- Removable cover for a hand opening in the back wall of a panel saw's base. Through the opening a fitter reaches the bolts of the carriage beam and the levelling screws.
- Opening: 400 mm wide, 410 mm high, corner radius 50 mm, in a flat upright steel wall 3 mm thick.
- From the opening's centre, the wall has tapped M5 holes at 205 mm to each side and 210 mm up and down.
- The cover sits on the outside of the wall. At one of the two openings a switch box stands 85 mm behind the wall, and the cover must still come off there.
- No load apart from its own weight. One person takes it off and holds it in one hand.
- Dusty indoor workshop; wood chips should stay out of the base.
- 600 a year, two per saw.

The cover only has to close a 400 x 410 mm opening and come off easily, so it is a flat laser-cut sheet of DC01, powder-coated, with no folds.

It measures 440 x 450 mm and so laps the wall by 20 mm on every side. The four screws sit in the corners, where the opening's 50 mm radius leaves enough wall for the threads. Their holes are 6 mm for M5, which gives 0.5 mm all round for the tolerances of two laser-cut parts.

Nothing loads it, so 1.2 mm is thick enough. It then weighs 440 x 450 x 1.2 mm x 7.85 g/cm³ = 1.9 kg; in the wall's 3 mm it would be 4.7 kg, awkward to hold in one hand while the screws go in. Being flat, it also lifts off and slides out sideways within the 85 mm in front of the switch box. The outer corners are rounded to 12 mm.

The model, in CadQuery:

```python
"""Hatch."""

import cadquery as cq

HAND_HOLE, HATCH_LAP, HATCH_T = (400, 410), 20, 1.2  # the opening in the base's back wall; the cover's lap and thickness
HATCH_SCREWS = [(u, v) for u in (-205, 205) for v in (-210, 210)]

length, width = (size + 2 * HATCH_LAP for size in HAND_HOLE)

result = (
    cq.Workplane("XY")
    .box(length, width, HATCH_T, centered=(True, True, False))
    .edges("|Z")
    .fillet(12)
    .cut(cq.Workplane("XY").pushPoints(HATCH_SCREWS).circle(6 / 2).extrude(HATCH_T))
)
```
